Wanted: a guide for the rod that lifts wafers in a vacuum chamber, 30 a year.

The rod is polished stainless steel, 15.96 across, and slides 25 mm up and down. A steel flange under the chamber has a seat of 20 for the guide. From the chamber's underside the seat runs down 30, to a shoulder with a hole of 18.

Below the flange a metal bellows surrounds the rod. The space inside it belongs to the vacuum, and can be pumped only past your part.

The rod carries about 1 kg on a ring whose centre is 152 to one side, and with the lift up is held 119 below the guide's middle. That gives a side force of 10 N x 152 / 119, or about 13 N.

Pressure goes down to 1e-6 mbar and temperature up to 80 °C. Oil or grease would spoil the vacuum.

Oil is ruled out, and with it an oil-filled bronze bush. PEEK runs dry on polished steel and gives off little gas. The bush is turned, with bore and outside cut in one chucking so that they run true.

The outside is 20.06, a press fit of 0.06 in the seat. The bore is 16.1. Pressing may close it by about as much as the fit, which still leaves some 0.08 of play on the diameter.

At 30 long it fills the seat down to the shoulder. The side load is then 13 N / (16 x 30 mm²) = 0.03 MPa, so wear should be slow.

That close fit would choke the pumping of the bellows. A groove 3 wide is therefore broached along the whole bore. It reaches radius 9, level with the shoulder's hole of 18, so the shoulder doesn't cover its end. About 1 mm of wall stays behind it. Chamfers of 0.4 at the ends help bush and rod in.

The part in FreeCAD (millimetres):

```python
"""Rod bush."""

import FreeCAD as App
import Part
from FreeCAD import Vector

LIFT_ROD_D = 16
ROD_BUSH_D = 20
ROD_BUSH_L = 30
ROD_BUSH_VENT = 3

ROD_HOLE = LIFT_ROD_D + 2

bush = Part.makeCylinder((ROD_BUSH_D + 0.06) / 2, ROD_BUSH_L)
bush = bush.cut(Part.makeCylinder((LIFT_ROD_D + 0.1) / 2, ROD_BUSH_L))
bush = bush.makeChamfer(0.4, [e for e in bush.Edges if isinstance(e.Curve, Part.Circle)])
vent = Part.makeBox(ROD_HOLE / 2, ROD_BUSH_VENT, ROD_BUSH_L, Vector(0, -ROD_BUSH_VENT / 2, 0))
bush = bush.cut(vent)  # vents the bellows

result = bush
Part.show(result)
```
